Design the plate that spreads a pedestal's load over a hollow base. Datum: the pedestal's axis, x outboard, y across.

- Above: a welded box column, 200 (x) × 300 (y) mm, 10 mm wall, centred.
- Below: two rails along x, 80 mm wide, with outer faces at y = ±250; two cross tubes, 80 mm wide, centred at x = −90 and +70. The base ends at x = 120.
- Cables rise into the column between the cross tubes, from a 60 mm duct that ends at x = −44, y = 40. At the machine's other end the same plate is used, turned half round.
- The cell's fittings need M8 threads at x = 95, y = ±226.

The column brings down 5,200 N·m about x. It stands indoors amid weld spatter. 240 a year, two per machine.

Laser-cut S235 plate, 240 × 494 × 15.88 mm. The length leaves a 20 mm ledge beyond the column at each end for its weld, and the width stops 3 mm inside each side of the base.

The column's side walls stand 25 mm inside the rails' inner faces. The couple puts 5,200 / 0.29 = 18 kN on each wall. If the cross tubes gave no help, the plate would bend at 18 kN × 25 mm over a 200 mm strip, about 53 MPa.

Between the cross tubes lies an 80 mm gap. The cable window is 72 mm wide and centred on it at x = −10, so the plate reaches 4 mm past each tube's edge. It is 150 mm long and symmetrical in y, so it also meets the duct when the plate is turned round.

The M8 holes are tapped after welding, which keeps spatter out of the threads. All outer edges have 0.5 mm chamfers, as hands reach them.

CAD program (FreeCAD, mm):

```python
"""Sole plate."""

import FreeCAD as App
import Part
from FreeCAD import Vector

plate_16 = 15.88
edge_break = 0.5  # chamfer on the edges of plates that a hand meets
sole_l, sole_w, sole_r = 240, 494, 3
sole_holes = [(95, 226), (95, -226)]  # M8, for cell fittings
sole_window, sole_window_x = (72, 150, 15), -10


def rounded_block(length, width, radius, x=0):
    """A block as thick as the plate, centred on (x, 0), with rounded corners."""
    block = Part.makeBox(length, width, plate_16, Vector(x - length / 2, -width / 2, 0))
    return block.makeFillet(radius, [e for e in block.Edges if e.BoundBox.ZLength > plate_16 / 2])


def outer_edges(plate):
    """The outline of a plate's underside and top."""
    return [e for e in plate.Edges if e.BoundBox.ZLength < plate_16 / 2]


sole = rounded_block(sole_l, sole_w, sole_r)
sole = sole.makeChamfer(edge_break, outer_edges(sole))
sole = sole.cut(rounded_block(*sole_window, x=sole_window_x))
for x, y in sole_holes:
    sole = sole.cut(Part.makeCylinder(8 / 2, plate_16 + 2, Vector(x, y, -1)))

result = sole
Part.show(result)
```
